Twelve coils must be joined into a three-phase star behind the winding of a servo motor, four in parallel on each phase, at about 10 A a phase for long periods. The inverter has a 600 V link. 12,000 motors a year.

Datum: the part's underside, z = 0, on the shaft axis, z rearward, mm. Twenty-four pins of 1.2 come up from below, at radius 64.4, 4 to either side of lines at 15° and every 30°. Four bosses carry the part at radius 68.5, at 30° and every 90°, for 2.9 mm screws.

A power header stands on top, its three 1.4 mm pins at (-24.6, 48.3), (-32.4, 50.4) and (-29.5, 45.5). A sensor header has a round tail, 6.08 across, that goes through at radius 57, 60°.

A hub 82 across turns on the axis at the same height. A disc 92 across turns above it, from z = 6.7. The winding's rim below has radius 68. Estimated temperature: 138 °C.

The pins and the two headers want one flat carrier all round the shaft, so this is a ring-shaped circuit board in FR4, 2 mm thick to take the push of the headers' plugs. At 138 °C, and up to 148 °C with the heat of its own copper, it needs a grade for high temperature, and its life there is still to be tested.

The outside follows the winding's rim at radius 68. Four ears 8 mm across reach out to the screws, and the notches beside them are rounded to 1.5 mm. The bore is 95 mm, which clears the hub by 6.5 mm a side and would clear even the 92 mm disc.

All 24 pins must enter at once, so their holes are 1.6 mm, 0.2 mm clear all round, which solder fills. The power header's holes are 1.8 mm for the same reason. Screw holes are 3.2 mm. The sensor header's tail sits in a plain 6 mm hole and is pressed in.

Bare FR4 would join nothing, so the board has four layers of 105 µm copper, one for each phase and one for the star point, with at least 0.3 mm of laminate between them for the 600 V. Each is a ring from radius 49 to 62, left open from 50° to 70° to keep clear of the sensor header, with a spur 3 mm wide to each pin that it joins. The star point takes the first pin of every coil, counted by angle. The second pins go to U, V and W in turn from 15°, so each phase takes every third coil; the power header's pins are U, V and W in the order given above.

U and V lie inside the board, W and the star point on its two faces under solder mask. Inside, the copper keeps 0.5 mm from the holes of other conductors, and on the faces 1.2 mm from their pads. A ring only 7 mm wide would be cut into by the power header's holes; this one keeps at least 7 mm of copper there for each phase. That gives 0.74 mm² for 10 A, which by the usual track charts warms it by under 10 °C. The star point keeps 2.6 mm there, and carries no more than one coil's 2.5 A. The 24 pin holes and the power header's three are plated, with 1.6 and 1.8 mm as their finished sizes. The program draws the board without its copper, whose artwork is still to be drawn to these figures before the board is made.

CAD program (FreeCAD, mm):

```python
"""Ring board."""

import math
import FreeCAD as App
import Part
from FreeCAD import Vector

TEETH = 12
INSULATOR_OD = 136
PIN_OUT = 64.4
PIN_PITCH = 8
PIN_HOLE = 1.6  # finished size, plated
BOARD_T, BOARD_ID, BOARD_SCREW_R, BOARD_EAR_D, BOARD_HOLE = 2, 95, 68.5, 8, 3.2
BOARD_SCREW_ANGLE = 30
HEADER_R = 57
PHASE_ANGLE = 120
WAY_ANGLE = 60
HEADER_PITCH = 5.7
TERMINAL_HOLE = 1.8  # finished size, plated
HEADER_TAIL_D = 6
HALF_PITCH = 180 / TEETH


def turned(point, degrees):
    c, s = math.cos(math.radians(degrees)), math.sin(math.radians(degrees))
    return Vector(point[0] * c - point[1] * s, point[0] * s + point[1] * c, 0)


def circle_of(radius, count, start=0):
    return [turned((radius, 0), start + 360 * k / count) for k in range(count)]


BOARD_SCREWS = circle_of(BOARD_SCREW_R, 4, BOARD_SCREW_ANGLE)
STAR_PADS, PHASE_PADS = [[turned((PIN_OUT, side * PIN_PITCH / 2), (2 * k + 1) * HALF_PITCH) for k in range(TEETH)] for side in (-1, 1)]
CONTACTS = [(x * HEADER_PITCH / 2, y * HEADER_PITCH / 2) for x, y in ((1, -1), (-1, 1), (-1, -1))]  # U, V, W: in this order they turn the shaft clockwise, seen from its end (IEC 60034-8)
TERMINALS = [turned((x, HEADER_R + y), PHASE_ANGLE - 90) for x, y in CONTACTS]
WAY = turned((HEADER_R, 0), WAY_ANGLE)


def discs(places, diameter):
    return [Part.makeCylinder(diameter / 2, BOARD_T, place) for place in places]


def ring_board_outline():
    fillet = 1.5  # between the rim and each ear
    rim, ear = INSULATOR_OD / 2, BOARD_EAR_D / 2
    # angle at the board's centre between a screw and the centre of a fillet beside it
    spread = math.degrees(math.acos(
        (BOARD_SCREW_R**2 + (rim + fillet)**2 - (ear + fillet)**2) / (2 * BOARD_SCREW_R * (rim + fillet))))
    edges = []
    for k, screw in enumerate(BOARD_SCREWS):
        angle = BOARD_SCREW_ANGLE + 90 * k
        on_rim, on_ear, middles = [], [], []
        for a in (angle - spread, angle + spread):
            centre = turned((rim + fillet, 0), a)
            p = turned((rim, 0), a)
            q = screw + (centre - screw) * (ear / (ear + fillet))
            on_rim.append(p)
            on_ear.append(q)
            middles.append(centre + (p + q - centre * 2).normalize() * fillet)
        edges += [
            Part.Arc(on_rim[0], middles[0], on_ear[0]).toShape(),
            Part.Arc(on_ear[0], turned((BOARD_SCREW_R + ear, 0), angle), on_ear[1]).toShape(),
            Part.Arc(on_ear[1], middles[1], on_rim[1]).toShape(),
            Part.Arc(on_rim[1], turned((rim, 0), angle + 45), turned((rim, 0), angle + 90 - spread)).toShape(),
        ]
    return Part.Face(Part.Wire(edges))


# The copper lies within BOARD_T and is not drawn: four layers 0.105 thick, each a ring from radius 49 to 62, open from 50 to 70 degrees.
# One layer joins all STAR_PADS; the other three join every third of PHASE_PADS to U, V and W in turn
board = ring_board_outline().extrude(Vector(0, 0, BOARD_T))
holes = discs([Vector(0, 0, 0)], BOARD_ID) + discs([WAY], HEADER_TAIL_D)
for places, hole in ((BOARD_SCREWS, BOARD_HOLE), (STAR_PADS + PHASE_PADS, PIN_HOLE), (TERMINALS, TERMINAL_HOLE)):
    holes += discs(places, hole)
board = board.cut(holes)

result = board
Part.show(result)
```
